This is the front half of the left forearm's cover. Datum: the elbow's axis, where the forearm's centre line meets it; x outward, y back, z up along the hanging forearm.

- A tube of 20 mm runs down the centre line. An M3 screw from behind passes through it at z −110 and must find its thread in this cover. At z −209 the tube has an M3 thread open to the front.
- The tube's wrist flange, 40 mm across, ends at z −225, where the hand begins.
- The bracket that carries the tube has its plate at x 30 to 36 on the outer side, 26 wide, down to z −76. Its foot, as wide, reaches in round the tube to x −14, between z −61 and −76.
- The back half meets this one at y 0.
- The elbow folds to 150 degrees. A flat guard, glued to this half alone, closes the upper end; its lower face lies 30 mm from the elbow's axis and slopes forward and down, 40 degrees off the centre line.

Stay within 80 mm of width and 35 mm in front of the axis. It takes knocks, no working load.

With no working load, a 1.8 mm skin in sintered PA12 is enough, and the process gives the inner bosses in the same piece. It is painted afterwards.

The upper end is cut along the guard's slope. It starts 47 mm below the elbow at the seam and about 80 mm below at the front, which leaves the fold free for the upper arm. A slot in the outer side clears the bracket by 0.6 mm. At the seam this half stops at y −0.3, its share of the gap.

Two 10 mm bosses bear on the front of the tube. The upper has a 4 mm hole, 9 deep, for an M3 insert, so the screw from behind clamps both halves across the tube and leaves the front clean there. The lower is a well with a 6.5 mm bore and a 4 mm floor, for a short screw into the tube's own thread.

The model, in CadQuery:

```python
"""Left forearm front."""

import math
import cadquery as cq

FOREARM = 225
LIMB_WALL = 1.8
SEAM = 0.6

# height, half width, front, back, fullness
FOREARM_ROWS = [(-225, 22.5, -23, 23, 2.1), (-190, 25, -25, 26, 2.2), (-130, 30, -28, 31, 2.4), (-78, 34, -29, 34, 2.8), (-34, 35, -28, 31, 3.2)]
CLEAR = {2: 2.2, 2.5: 2.9, 3: 3.4, 4: 4.5, 5: 5.5, 6: 6.6, 8: 9}
COUNTERBORE = {3: 6.5, 4: 8, 5: 9.5, 6: 11}
SLIP = 0.05  # play of a pilot in its bore
YOKE_FLANGE_Y, ELBOW_SHIFT = -33, 3
FOREARM_FOOT = (-76, -61)
SPAR_D = 20
FOREARM_SCREWS = (-110, -209)
SCOOP_ANGLE, SCOOP = 40, 28  # the forearm is cut away for the upper arm


def section(z, half, front, back, n):
    """The outline across Z at z: half wide to each side, front to back deep. n: 2 an ellipse, 3 full, 6 nearly square."""
    edges = []
    for high in (back, front):
        turns = [k * math.pi / 400 for k in range(401)]
        rise = [abs(math.sin(t)) ** (2 / n) if 0 < k < 400 else 0 for k, t in enumerate(turns)]
        fine = [cq.Vector(half * math.copysign(abs(math.cos(t)) ** (2 / n), math.cos(t)), high * r, z) for t, r in zip(turns, rise)]
        run = [0]
        for a, b in zip(fine, fine[1:]):
            run.append(run[-1] + (b - a).Length)
        points, i = [fine[0]], 0
        for k in range(1, 12):
            s = run[-1] * k / 12
            while run[i + 1] <= s:
                i += 1
            points.append(fine[i] + (fine[i + 1] - fine[i]) * ((s - run[i]) / (run[i + 1] - run[i])))
        points.append(fine[-1])
        ways = [cq.Vector(0, way * high, 0).normalized() * (run[-1] / 12) for way in (1, -1)]
        edges.append(cq.Edge.makeSpline(points, tangents=ways, parameters=list(range(13)), scale=False))
    return cq.Wire.assembleEdges(edges)


def even(rows):
    """Rows at even steps, on curves that pass through the given ones and never overshoot them: a loft through uneven sections bulges."""
    steps = [math.hypot(b[0] - a[0], max(abs(v - u) for u, v in zip(a[1:4], b[1:4]))) for a, b in zip(rows, rows[1:])]
    rates = [[(v - u) / h for u, v in zip(a, b)] for a, b, h in zip(rows, rows[1:], steps)]
    slopes = [rates[0], *([2 * p * q / (p + q) if p * q > 0 else 0 for p, q in zip(a, b)] for a, b in zip(rates, rates[1:])), rates[-1]]
    out, count = [], min(max(round(sum(steps) / 15), 20), 40)
    for i in range(count):
        s, k = i * sum(steps) / (count - 1), 0
        while k < len(steps) - 1 and s > steps[k]:
            s, k = s - steps[k], k + 1
        t, h = s / steps[k], steps[k]
        out.append([(1 + 2 * t) * (1 - t) ** 2 * a + t * (1 - t) ** 2 * h * p + t * t * (3 - 2 * t) * b + t * t * (t - 1) * h * q for a, b, p, q in zip(rows[k], rows[k + 1], slopes[k], slopes[k + 1])])
    return out


def skin(rows, wall=0.0):
    """A smooth solid through rows. With wall: the room inside it, longer at both ends to leave them open."""
    if wall:
        near = [(rows[max(k - 1, 0)], rows[min(k + 1, len(rows) - 1)]) for k in range(len(rows))]
        inset = [[wall * min(math.hypot(1, (b[i] - a[i]) / (b[0] - a[0])), 2.6) * (-1 if i % 2 else 1) for i in range(1, 4)] for a, b in near]
        rows = [[r[0], *(v + d for v, d in zip(r[1:4], by)), r[4]] for r, by in zip(rows, inset)]
        rows[0][0] -= 1
        rows[-1][0] += 1
    return cq.Workplane(obj=cq.Solid.makeLoft([section(*r) for r in even(rows)]))


def sin(degrees):
    return math.sin(math.radians(degrees))


def cos(degrees):
    return math.cos(math.radians(degrees))


def scoop(near, far):
    """The side view of what lies between two distances from a line through the elbow, at the scoop's angle."""
    corner = lambda t, d: (d * cos(SCOOP_ANGLE) - t * sin(SCOOP_ANGLE), -d * sin(SCOOP_ANGLE) - t * cos(SCOOP_ANGLE))
    return [corner(0, near), corner(120, near), corner(120, far), corner(0, far)]


def rod(d, y, z, length):
    """A cylinder from y towards the front."""
    return cq.Workplane("XZ", origin=(0, y, z)).circle(d / 2).extrude(length)


seat = SPAR_D / 2 - SLIP / 2
elbow_face = -YOKE_FLANGE_Y - ELBOW_SHIFT

# the front half of the shell
front_half = cq.Workplane("XY").box(100, 60 - SEAM / 2, FOREARM - SEAM, centered=(True, False, False)).translate((0, -60, SEAM - FOREARM))
shell = skin(FOREARM_ROWS).cut(skin(FOREARM_ROWS, LIMB_WALL)).intersect(front_half)

shell = shell.cut(cq.Workplane("YZ").polyline(scoop(-20, SCOOP + 2)).close().extrude(50, both=True))

# bracket slot
foot = FOREARM_FOOT[0] - SEAM
slot = (
    cq.Workplane("YZ", origin=(elbow_face - SEAM, 0, 0))
    .polyline([(13.6, foot), (13.6, -56), (18, -30), (-18, -30), (-13.6, -56), (-13.6, foot)])
    .close()
    .extrude(50 - elbow_face + SEAM)
)
shell = shell.cut(slot)

# round bosses that end inside the shell's wall
boss_limit = skin(FOREARM_ROWS, LIMB_WALL / 2)
for z in FOREARM_SCREWS:
    shell = shell.union(rod(10, -seat, z, 60 - seat).intersect(boss_limit))
    if z == FOREARM_SCREWS[0]:
        shell = shell.cut(rod(4, -seat, z, 9))
    else:
        shell = shell.cut(rod(COUNTERBORE[3], -seat - 4, z, 56 - seat))
        shell = shell.cut(rod(CLEAR[3], 0, z, 60))

result = shell
```
